In a prosthetic finger, a gear train runs between two side plates that also form the finger's bone from knuckle to middle joint. This is that plate, the same on both sides, 600 a year. From the knuckle axis, x along the finger and y toward the palm side: five bronze bushes, 3 mm across, sit at x = 0, 9.6, 19.2, 28.8 and 38.4 mm, and two spacer pillars with 2.4 mm ends at x = 14.4, y = ±7.8 mm. A fixed 3.5 mm pin, 5.6 mm from the knuckle axis, lies at -32° when the finger is open. It must stop the finger there and pass freely round the plate's end as the finger closes by 90°. A knock bends the pair of plates with up to 2.4 N m. The gears, 12 to 15 mm across, should be visible past the plate as far as possible, and the housing leaves 9.8 mm to each side of the centreline at the pillars.

The bushes fix the gears' centres, so the plate must neither creep nor dent. Spring-hard 301 sheet, 1.2 mm thick, does that. A laser cuts the outline, and the seats are then drilled and reamed in a jig, because a laser edge isn't true enough for press fits.

The strip is 6.8 mm wide beyond the pillars, so the gears there show past it by 2.6 mm or more on each side. A gear at x = 9.6 mm stays almost hidden, because there the plate spreads toward the pillars. Even if half the knock, 1.2 N m, reached the narrow section at a bush hole, its section modulus of 8.4 mm³ would see 142 MPa.

Lobes of 1.8 mm radius carry the pillars. The knuckle end is rounded to 3.4 mm, and the pin's inner side runs at 5.6 - 1.75 = 3.85 mm, so it passes with 0.45 mm to spare. A hollow of 1.9 mm radius at -32° receives the pin as the open stop. Both plates have it, though only one meets the pin, which saves a second part.

The model, in CadQuery:

```python
"""Long plate."""

import math
import cadquery as cq

MODULE = 0.4
PINION, WHEEL = 12, 36
PITCH = MODULE * (PINION + WHEEL) / 2  # from shaft to shaft
LONG_L = 4 * PITCH
SEAT = 3
PLATE_T = 1.2
PLATE_R = 3.4
LOBE_R = 1.8
PILLAR_SEAT = 2.4
PILLAR_X, PILLAR_Y = 1.5 * PITCH, 7.8
BASE_PIN = 3.5
STOP_PLAY = 0.15
BASE_CRANK = (5.6, -32)


def polar(radius, angle):
    return radius * math.cos(math.radians(angle)), radius * math.sin(math.radians(angle))


def contour(circles):
    """The outline of a taut band round (x, y, radius) circles, counter-clockwise. A negative radius is a hollow."""
    headings = [
        math.atan2(b[1] - a[1], b[0] - a[0]) + math.asin((a[2] - b[2]) / math.dist(a[:2], b[:2]))
        for a, b in zip(circles, circles[1:] + circles[:1])
    ]
    touch = lambda c, heading: (c[0] + c[2] * math.sin(heading), c[1] - c[2] * math.cos(heading))
    band = cq.Workplane("XY")
    for k, circle in enumerate(circles):
        before, after = headings[k - 1], headings[k]
        sweep = (after - before) % math.tau - math.tau * (circle[2] < 0)
        start, middle, end = (touch(circle, before + sweep * t) for t in (0, 0.5, 1))
        band = band.lineTo(*start) if k else band.moveTo(*start)
        band = band.threePointArc(middle, end)
    return band.close()


PILLARS = [(PILLAR_X, side * PILLAR_Y) for side in (1, -1)]


def shaft_places(length):
    """The pivots and gear shafts of a cage."""
    return [(k * PITCH, 0) for k in range(round(length / PITCH) + 1)]


def gear_plate(length, outline):
    """Side plate of the gear cage; the notch just past the knuckle meets the base pin when the digit is open."""
    return (
        contour([(0, 0, PLATE_R), (*polar(*BASE_CRANK), -BASE_PIN / 2 - STOP_PLAY), *outline])
        .pushPoints(shaft_places(length))
        .circle(SEAT / 2)
        .pushPoints(PILLARS)
        .circle(PILLAR_SEAT / 2)
        .extrude(PLATE_T)
    )


waist = PLATE_R + 2

result = gear_plate(
    LONG_L,
    [
        (9, -5.4, 1.5),
        (*PILLARS[1], LOBE_R),
        (PILLAR_X + 4.2, -waist, -2),
        (LONG_L, 0, PLATE_R),
        (PILLAR_X + 4.2, waist, -2),
        (*PILLARS[0], LOBE_R),
        (2.5, 4.2, 2),
    ],
)
```
